A control board for pumps and atomizers sits on the front of a drone's tank. Design the housing that covers it and carries its plugs.

Heights are from the back of the base plate, and positions from its centre:
- The base is 112 by 58 mm. A foam seal on it ends at 5 mm when squeezed.
- The board is 102 by 48 mm, its top at 7.6 mm. Four 2.9 mm tapping screws come from behind through base and board at (±47, ±20).
- All plugs face forward: 12 mm at (±32, 14) and (0, 14); 16 mm at (±32, -11.5); 23 mm at (0, -10), with four tapping screws at ±11.3 mm round it.
- The 12 and 16 mm plugs have 6 mm of thread and nuts 2.8 mm high.
- Leads inside need at least 20 mm above the board.
- Sun, spray and a daily hose-down. 1,000 a year.

Six plugs, eight screw posts and a sealing rim belong in one moulding. ASA keeps its strength and colour in the sun.

The lid is a tray, 112 by 58 mm, that runs from the foam at 5 mm up to 40 mm. That leaves about 30 mm over the board for the leads, and 22 mm under the large plug's screw posts. The wall is 2.2 mm: with a 2.8 mm nut it uses 5 of the plugs' 6 mm of thread. Sides draft 1.5 degrees, and the front edges are rounded by 3 mm.

Four posts reach down to the board's top, so the same screws clamp base, board and lid and squeeze the foam. No screw passes through the lid from outside. Four shorter posts, with blind pilot holes, take the large plug's flange screws without opening a way in for water. The plug holes have 0.3 mm of play.

CAD program (FreeCAD, mm):

```python
"""Spray box lid."""

import math
import FreeCAD as App
import Part
from FreeCAD import Vector

FOAM_T = 3
FOAM_SQUEEZE = 1
BOARD_T = 1.6
BOX_W = 112
BOX_H = 58
BOX_D = 37
SPRAY_BOARD, BOX_BOARD_Z, BOX_PLUG, FEED_PLUG_Y, FEED_PLUG_D = (102, 48), 6, (32, 14, -11.5), -10, 23
FEED_SCREW = 11.3
BOOM_PLUG_D = 16
SIDES = (-1, 1)


def tan(angle):
    return math.tan(math.radians(angle))


def oblong(x0, x1, y0, y1, r, z):
    """A wire round the rectangle at height z, with corner radius r."""
    up = Vector(0, 0, 1)
    return Part.Wire([
        Part.makeLine(Vector(x0 + r, y0, z), Vector(x1 - r, y0, z)),
        Part.makeCircle(r, Vector(x1 - r, y0 + r, z), up, 270, 360),
        Part.makeLine(Vector(x1, y0 + r, z), Vector(x1, y1 - r, z)),
        Part.makeCircle(r, Vector(x1 - r, y1 - r, z), up, 0, 90),
        Part.makeLine(Vector(x1 - r, y1, z), Vector(x0 + r, y1, z)),
        Part.makeCircle(r, Vector(x0 + r, y1 - r, z), up, 90, 180),
        Part.makeLine(Vector(x0, y1 - r, z), Vector(x0, y0 + r, z)),
        Part.makeCircle(r, Vector(x0 + r, y0 + r, z), up, 180, 270),
    ])


def post(x, y, z0, z1, d, draft=0):
    """A round from z0 to z1, d across at z0, narrowing by the draft."""
    length = abs(z1 - z0)
    base, way = Vector(x, y, z0), Vector(0, 0, z1 - z0)
    if draft:
        return Part.makeCone(d / 2, d / 2 - length * tan(draft), length, base, way)
    return Part.makeCylinder(d / 2, length, base, way)


def corners(x, y):
    return [(sx * x, sy * y) for sx in SIDES for sy in SIDES]


def board_holes(size):
    return corners(size[0] / 2 - 4, size[1] / 2 - 4)


BOX_WALL = 2.2
BOX_RIM = 3 + FOAM_T - FOAM_SQUEEZE
BOX_POSTS = board_holes(SPRAY_BOARD)
PLUGS = [(side * BOX_PLUG[0], BOX_PLUG[1]) for side in (-1, 1, 0)]  # pumps, sensors
BOOM_PLUGS = [(side * BOX_PLUG[0], BOX_PLUG[2]) for side in SIDES]
FEED_SCREWS = [(x, FEED_PLUG_Y + y) for x, y in corners(FEED_SCREW, FEED_SCREW)]


def box_plan(grow, z):
    return oblong(-BOX_W / 2 - grow, BOX_W / 2 + grow, -BOX_H / 2 - grow, BOX_H / 2 + grow, 6 + grow, z)


def box_prism(grow, z0, z1, draft):
    """The box plan raised from z0 to z1, narrowing by the draft."""
    return Part.makeLoft([box_plan(grow, z0), box_plan(grow - (z1 - z0) * tan(draft), z1)], True, True)


part = box_prism(0, BOX_RIM, BOX_D + 3, 1.5)
part = part.makeFillet(3, [e for e in part.Edges if e.CenterOfMass.z > BOX_D + 3 - 0.01])
part = part.cut(box_prism(-BOX_WALL, BOX_RIM, BOX_D + 3 - BOX_WALL, 1.5))
part = part.multiFuse([post(x, y, BOX_D + 2, BOX_BOARD_Z + BOARD_T, 6.6, 0.6) for x, y in BOX_POSTS]).removeSplitter()
part = part.cut([post(x, y, BOX_BOARD_Z, BOX_BOARD_Z + 15, 2.45, 0.55) for x, y in BOX_POSTS])
part = part.multiFuse([post(x, y, BOX_D + 2, BOX_D - 7, 6.2, 1) for x, y in FEED_SCREWS]).removeSplitter()
part = part.cut([post(x, y, BOX_D + 3, BOX_D - 5.5, 2.4, 0.55) for x, y in FEED_SCREWS])
part = part.cut([post(x, y, BOX_D, BOX_D + 4, d + 0.3)
                 for d, places in ((FEED_PLUG_D, [(0, FEED_PLUG_Y)]), (12, PLUGS), (BOOM_PLUG_D, BOOM_PLUGS))
                 for x, y in places])

result = part
Part.show(result)
```
